This is the removable lower half of a clamp that holds a 25 mm carbon spray lance under a drone. Taking it off must free the lance and the two hoses beside it.

All sizes are from the lance's axis. The upper half's face lies 0.5 mm above it and has M4 threads 28.5 mm to each side, 11 mm deep. The hoses are 8 mm across, lie 18.5 mm out, and must stay loose. Screws go in from below. The front clamp stands in an opening that is 66.8 mm wide and ends 24 mm below the axis, screw heads included.

The lance must not slide under 27 N of recoil. In a hard landing it presses down on the front clamp with 200 N. I expect about 1 kN of tension in each screw. The clamp is washed with detergent daily. Two per drone, 300 a year.

Screw tension, not the lance, loads this part most. Two screws at 1 kN, 57 mm apart, bend the bridge under the tube by at most 28.5 N m. With 8.5 mm of metal there and a 15 mm thickness the section is 181 mm³, so the stress stays below 160 MPa. 6061-T6 yields at about 276 MPa. The landing's 200 N adds little to that.

The cap reaches 21 mm below the axis, so a low screw head still fits inside the 24 mm limit. Its top face stops 0.5 mm below the axis. That leaves 1 mm between the halves, and the screws always close on the tube. Even at a friction of 0.1 the grip is far above 27 N.

The hose seats are half-rounds of 4.4 mm radius, open upward, so hoses and lance come free together. Two plain 4.5 mm holes take M4 x 30 screws, which get 8.5 mm of thread. It is milled from plate and anodised.

The part in CadQuery (millimetres):

```python
"""Lance cap. The origin lies on the lance's axis, z runs along the lance, and y points down, away from the upper half."""

import cadquery as cq

LANCE_D = 25
SADDLE_WIDTH = 66
SADDLE_T = 15
SADDLE_GAP = 1
SADDLE_CAP = 21
SADDLE_SCREW_X = 28.5
HOSE_D = 8
HOSE_X = 18.5
SIDES = (1, -1)


def saddle_outline():
    """Half of the lance clamp, seen along the lance: seats for the tube and both hoses."""
    height = SADDLE_CAP - SADDLE_GAP / 2
    return (
        cq.Sketch()
        .push([(0, SADDLE_GAP / 2 + height / 2)])
        .rect(SADDLE_WIDTH, height)
        .reset()
        .push([(0, 0)])
        .circle(LANCE_D / 2, mode="s")
        .reset()
        .push([(side * HOSE_X, 0) for side in SIDES])
        .circle(HOSE_D / 2 + 0.4, mode="s")
        .reset()
    )


def make_lance_cap():
    cap = (
        cq.Workplane("XY")
        .workplane(offset=-SADDLE_T / 2)
        .placeSketch(saddle_outline())
        .extrude(SADDLE_T)
    )
    screws = (
        cq.Workplane("XZ")
        .pushPoints([(side * SADDLE_SCREW_X, 0) for side in SIDES])
        .circle(4.5 / 2)
        .extrude(-SADDLE_CAP)
    )
    return cap.cut(screws)


result = make_lance_cap()
```
